A thin-walled round ASA hull has a large service mouth on top. This ring stiffens the mouth and gives a removable lid something true to seal on.

Datum: the mouth's axis and the hull's inside top face.
- The mouth has a radius of 231.4 in a 3.6 mm wall. Inside, the top is flat out to radius 249.
- The lid's underside lies at +12.6. Its collar, radius 197.7, reaches 5 below that.
- Eight M4 lid screws on radius 224, in pairs 10° apart, at 90°. They reach 9 below the lid and will be undone often.
- A soft 6 mm foam cord on radius 209 is to be squeezed by a third.
- An equipment tray of radius 192 must pass through.
- Inside pressure of up to 4 kPa lifts the lid with 550 N.
- Salt spray, sun and IP67. Five a year.

Pressure pulls this ring upward, so it goes in from below: a flange of radius 244, 8 mm thick, bears on the hull's inside round the mouth. The load then presses the bond together. ASA matches the hull, so it glues well and expands alike.

Above the flange the ring has a radius of 231 and rises through the mouth to the lid. The bore is 198, which guides the lid's collar and clears the tray by 6 mm.

The seal's groove is 4 mm deep, to squeeze the 6 mm cord by a third, and 8.5 mm wide, so the cord can spread. Each screw carries 550 / 8 = 69 N. Plastic threads would wear with use, so the eight holes are 5.8 mm by 10 deep, for self-tapping metal inserts. Face, groove and bore are routed from plate in one set-up, so they run true to each other.

CAD program (CadQuery, mm):

```python
"""Lid seat. Z = 0 lies on the mouth's axis, 86.4 below the hull's inside top face."""

import math
import cadquery as cq

ARMS = (45, 135, 225, 315)
LEAD_IN = 0.5
PLATE_T = 8
WALL = 3.6
FLANGE_T = 3
JOINT_Z = -PLATE_T - FLANGE_T
DRUM = [(276.5, JOINT_Z + WALL), (267.5, 44), (257, 90)]  # radius and height at flange, waist and shoulder
SHOULDER_Z = DRUM[2][1]
SEAT_BORE_R, SEAT_R, SEAT_FLANGE_R = 198, 231, 244
SEAT_FLANGE_T = 8
LID_Z = 99
LID_SCREW_R = 224
LID_SCREWS = [arm + side for arm in ARMS for side in (-5, 5)]
SEAL_R = 209
GROOVE_W = 8.5
GROOVE_DEPTH = 4
INSERT_HOLE_D = 5.8
INSERT_HOLE_DEPTH = 10


def polar(radius, angle):
    return radius * math.cos(math.radians(angle)), radius * math.sin(math.radians(angle))


SEAT_Z = SHOULDER_Z - WALL - SEAT_FLANGE_T

base = cq.Workplane("XY").workplane(offset=SEAT_Z)
flange = base.circle(SEAT_FLANGE_R).circle(SEAT_BORE_R).extrude(SEAT_FLANGE_T)
collar = base.circle(SEAT_R).circle(SEAT_BORE_R).extrude(LID_Z - SEAT_Z)

seat = (
    flange.union(collar)
    .faces(">Z").edges().chamfer(LEAD_IN)
    .faces(">Z").workplane(origin=(0, 0, LID_Z))
    .circle(SEAL_R + GROOVE_W / 2)
    .circle(SEAL_R - GROOVE_W / 2)
    .cutBlind(-GROOVE_DEPTH)
    .faces(">Z").workplane(origin=(0, 0, LID_Z))
    .pushPoints([polar(LID_SCREW_R, angle) for angle in LID_SCREWS])
    .hole(INSERT_HOLE_D, INSERT_HOLE_DEPTH)
)

result = seat
```
